This pinion sits on a servo's shaft and drives a wheel deep inside a robot's wrist gearbox. Distances are from the servo's mounting face.

- Servo shaft: 19 mm, from a shoulder at 6 mm to its end at 55 mm. Key 6 × 6 × 20 mm, centred at 42 mm; M6 thread in the shaft's end.
- Wheel: 42 teeth, module 2, 20°, its teeth from 67 to 81 mm, axis 78 mm away.
- The pinion must come out with the servo through the 95 mm pilot bore it is mounted in.
- It must not creep along the shaft.
- Load: 10 N m at peak, reversing, at up to 2,960 rpm, in grease.
- 120 a year are needed.

Centre distance and wheel give 78 − 42 = 36 teeth, 76 mm over the tips, which passes the 95 mm bore.

The teeth lie beyond the end of the servo's shaft, so the pinion is a 35 mm sleeve, 75 mm long, with its 14 mm of teeth at the far end. The overhang is harmless: 10 N m at 36 mm radius gives about 300 N on the teeth, and 300 N × 68 mm bends the 19 mm shaft with 30 MPa.

The 19 mm seat is 50 mm deep, 1 mm more than the shaft it covers. A washer on the M6 screw therefore bears on the pinion, not on the shaft, and clamps it against the shoulder. Beyond the seat the bore opens to 27 mm, for a 25 mm washer and the screw's head.

It is turned and hobbed from case-hardening steel, because the teeth reverse under load all day.

The model, in build123d:

```python
"""Bend pinion. z = 0 is the shaft's shoulder, 6 mm beyond the servo's mounting face; the teeth are at the +z end."""

import math
from collections import namedtuple
from build123d import *

Z = Vector(0, 0, 1)
SUBTRACT = Mode.SUBTRACT


def polar(radius, angle):
    return radius * math.cos(math.radians(angle)), radius * math.sin(math.radians(angle))


class Bolts(namedtuple("Bolts", "n pcd m start", defaults=(0,))):
    """A bolt circle: count, diameter, thread, and the angle of the first hole."""

    @property
    def points(self):
        return [polar(self.pcd / 2, self.start + 360 * k / self.n) for k in range(self.n)]


LEAD_IN = 0.5
Key = namedtuple("Key", "w h length t1 t2")  # DIN 6885 A
Ring = namedtuple("Ring", "bore d w")  # the washer under the screw's head
Turned = namedtuple("Turned", "start outside inside grooves", defaults=((), ()))
Servo = namedtuple("Servo", "side corner body flange cap_d cap pilot bolts shaft shaft_length key sockets")
SMALL_SERVO = Servo(110, 14, 165, 14, 78, 35, 95, Bolts(4, 130, 8, 45), 19, 55, Key(6, 6, 20, 3.5, 2.8), (77, 182, 120))
SERVO_SHOULDER = 6
GEARBOX_REAR = 141
PLATE_T = 13
BEND_PAD = 31
MODULE, BACKLASH, GEAR_W = 2, 0.1, 14
Stage = namedtuple("Stage", "pinion wheel angle plane servo")
BEND_STAGE = Stage(36, 42, 220, 164, GEARBOX_REAR - PLATE_T - BEND_PAD)
PINION_HUB, PINION_SEAT, END_WASHER = 35, 50, Ring(6.6, 25, 4)  # the seat is 1 longer than the servo's shaft, so the washer clamps it
Gear = namedtuple("Gear", "teeth blank face key", defaults=(None,))


def tip_diameter(teeth):
    return MODULE * (teeth + 2)


def pinion(stage):
    """A screw in the end of the servo's shaft clamps it against the shaft's shoulder."""
    face = stage.plane - stage.servo - SERVO_SHOULDER
    seat = [(SMALL_SERVO.shaft, PINION_SEAT), (END_WASHER.d + 2, face + GEAR_W)]
    blank = Turned(0, [(PINION_HUB, face), (tip_diameter(stage.pinion), face + GEAR_W)], seat)
    return Gear(stage.pinion, blank, face, SMALL_SERVO.key)


BEND_PINION = pinion(BEND_STAGE)


def outline(*corners):
    """A polygon in XY; a corner (x, y, r) is rounded."""
    points = [c[:2] for c in corners]
    if sum(a[0] * b[1] - a[1] * b[0] for a, b in zip(points, points[1:] + points[:1])) < 0:
        points.reverse()
    with BuildSketch() as sketch:
        Polygon(*points, align=None)
        for x, y, r in (c for c in corners if len(c) > 2):
            fillet(sketch.vertices().sort_by_distance((x, y, 0))[0], r)
    return sketch.sketch


def oblong(x0, x1, y0, y1, r=0):
    return outline(*[(x, y, r) if r else (x, y) for x, y in ((x0, y0), (x1, y0), (x1, y1), (x0, y1))])


def contour(start, steps, sense):
    """(r, z) along the outside (sense 1) or the inside (-1) of a turned piece, with a lead-in on each standing edge."""
    points, z, last = [], start, None
    for d, end, *taper in steps:
        r = (taper[0] if taper else d) / 2
        rise = LEAD_IN * 4 if last is None else sense * (r - last)
        lead = min(LEAD_IN, 0.6 * abs(rise)) if abs(rise) > 0.1 else 0
        if rise > 0.1:
            points += [(r - sense * lead, z), (r, z + lead)]
        elif rise < -0.1:
            points[-1:] = [(last, z - lead), (last - sense * lead, z), (r, z)]
        elif rise > 0:
            points.append((r, z + LEAD_IN))
        elif rise:
            points[-1:] = [(last, z - LEAD_IN), (r, z)]
        points.append((d / 2, end))
        z, last = end, d / 2
    return points[:-1] + [(last, z - LEAD_IN), (last - sense * LEAD_IN, z)]


def diameter_at(steps, z):
    return next(step[0] for step in steps if step[1] > z)


def is_inside(piece, groove):
    return groove[0] < diameter_at(piece.outside, groove[1]) - 4


def turned(piece):
    """The half section of a turned piece, ready to revolve about z."""
    outside = contour(piece.start, piece.outside, 1)
    inside = contour(piece.start, piece.inside, -1) if piece.inside else [(0, piece.start), (0, outside[-1][1])]
    with BuildSketch() as section:
        add(outline(*outside, *inside[::-1]))
        for groove in piece.grooves:
            d, z, width = groove
            add(oblong(d / 2, d / 2 + (-2 if is_inside(piece, groove) else 2), z, z + width), mode=SUBTRACT)
    return Plane.XZ * section.sketch


def hub_keyway(d, key):
    return oblong(0, d / 2 + key.t2, -key.w / 2, key.w / 2)


def flank(module, teeth, radii, backlash):
    """(radius, half angle of the tooth in degrees) on an involute of 20 degrees."""
    pressure = math.radians(20)
    base = module * teeth / 2 * math.cos(pressure)
    half = (math.pi / 2 - backlash / module) / teeth + math.tan(pressure) - pressure
    return [(r, math.degrees(half - math.tan(a := math.acos(min(base / r, 1))) + a)) for r in radii]


def tooth_gap(teeth):
    """A gap of a spur gear, on +x."""
    pitch, step = MODULE * teeth / 2, 180 / teeth
    root, tip = pitch - 1.25 * MODULE, pitch + MODULE + 0.2
    foot = max(root, pitch * math.cos(math.radians(20)))
    side = flank(MODULE, teeth, [foot + (tip - foot) * f for f in (0, 0.15, 0.5, 1)], BACKLASH)
    with BuildSketch() as gap:
        with BuildLine():
            for sense in (-1, 1):
                points = [polar(r, sense * (step - a)) for r, a in side]
                Spline(*points)
                if foot > root:
                    Line(polar(root, sense * (step - side[0][1])), points[0])
            Line(*[polar(root, sense * (step - side[0][1])) for sense in (-1, 1)])
            Line(*[polar(tip, sense * (step - side[-1][1])) for sense in (-1, 1)])
        make_face()
    return gap.sketch


gear = BEND_PINION

with BuildPart() as gap:
    extrude(Plane.XY.offset(gear.face) * tooth_gap(gear.teeth), GEAR_W, dir=Z)
with BuildPart() as part:
    revolve(turned(gear.blank), Axis.Z)
    with PolarLocations(0, gear.teeth, 180 / gear.teeth):
        add(gap.part, mode=SUBTRACT)
    if gear.key:
        extrude(hub_keyway(gear.blank.inside[0][0], gear.key), gear.blank.inside[0][1], mode=SUBTRACT)

result = part.part
```
